A moulded fan wheel has to sit on a motor's steel rotor for years without working loose, although the rotor runs warm in air of up to 60 °C. Your piece is the link between them.

The rotor is a cylinder 120 mm in diameter and 28 mm long, ending at a shoulder 124 mm across. Measure forward from that shoulder. Up to 12 mm the rotor is only a sleeve with a 2 mm wall; beyond that it is the lamination stack. The wheel's hub, in glass-filled polyamide, will be moulded round your piece between 5 and 20 mm, and must neither turn nor slide on it. The impeller is pushed on from the front.

Torque is 0.25 N m at 2,560 rpm. The impeller weighs about 0.4 kg and sees 10 g in transport, so 40 N along the axis. Plan for 30,000 a year.

Steel on steel keeps its grip when warm; a polyamide bore would creep. The ring is turned from S235 tube in one chucking, then zinc plated.

The bore is 119.92 mm, which is 0.08 mm tight on the rotor, over 21.5 mm of the ring's 22 mm length. The outside is 124 mm, level with the shoulder, so the wall is 2 mm. Stretching it by 0.08 in 120 mm gives about 140 MPa and a pressure of 4.7 MPa. With friction of 0.12 over 8,100 mm² that would hold about 4.6 kN on a rigid rotor. The real one is a thin sleeve at the rear and gives a little, which leaves about 3 kN, still far above the 40 N and the torque.

A 0.5 mm chamfer at the rear of the bore leads it on. Outside, a groove 3 mm wide and 0.7 mm deep, 15 to 18 mm from the shoulder, locks the plastic lengthwise. A straight knurl, made in the same chucking, stops it turning.

CAD program (OpenSCAD, mm):

```openscad
// Hub ring. The wheel is moulded round it, keyed by its straight knurl, which is not drawn, and its groove. It is pressed on the rotor, up to the shoulder there.
// z runs to the rear, and the shoulder is at z = 104.

$fn = 360;
eps = 0.01;

STACK_R = 60;
SHOULDER_Z = 104;
HUB_RING_Z = 82;
HUB_RING_D = 124;
HUB_BORE = 2 * STACK_R - 0.08;  // press fit on the rotor, steel on steel
HUB_LEAD = 0.5;
GROOVE_Z = 86;
GROOVE_W = 3;
GROOVE_D = 122.6;

module ring() {
    difference() {
        translate([0, 0, HUB_RING_Z])
            cylinder(h = SHOULDER_Z - HUB_RING_Z, d = HUB_RING_D);
        translate([0, 0, HUB_RING_Z - eps])
            cylinder(h = SHOULDER_Z - HUB_RING_Z + 2 * eps, d = HUB_BORE);
        translate([0, 0, SHOULDER_Z - HUB_LEAD - eps])
            cylinder(
                h = HUB_LEAD + 2 * eps,
                r1 = HUB_BORE / 2 - eps,
                r2 = HUB_BORE / 2 + HUB_LEAD + eps
            );
    }
}

module groove() {
    translate([0, 0, GROOVE_Z])
        linear_extrude(GROOVE_W)
            difference() {
                circle(d = HUB_RING_D + 2 * eps);
                circle(d = GROOVE_D);
            }
}

difference() {
    ring();
    groove();
}
```
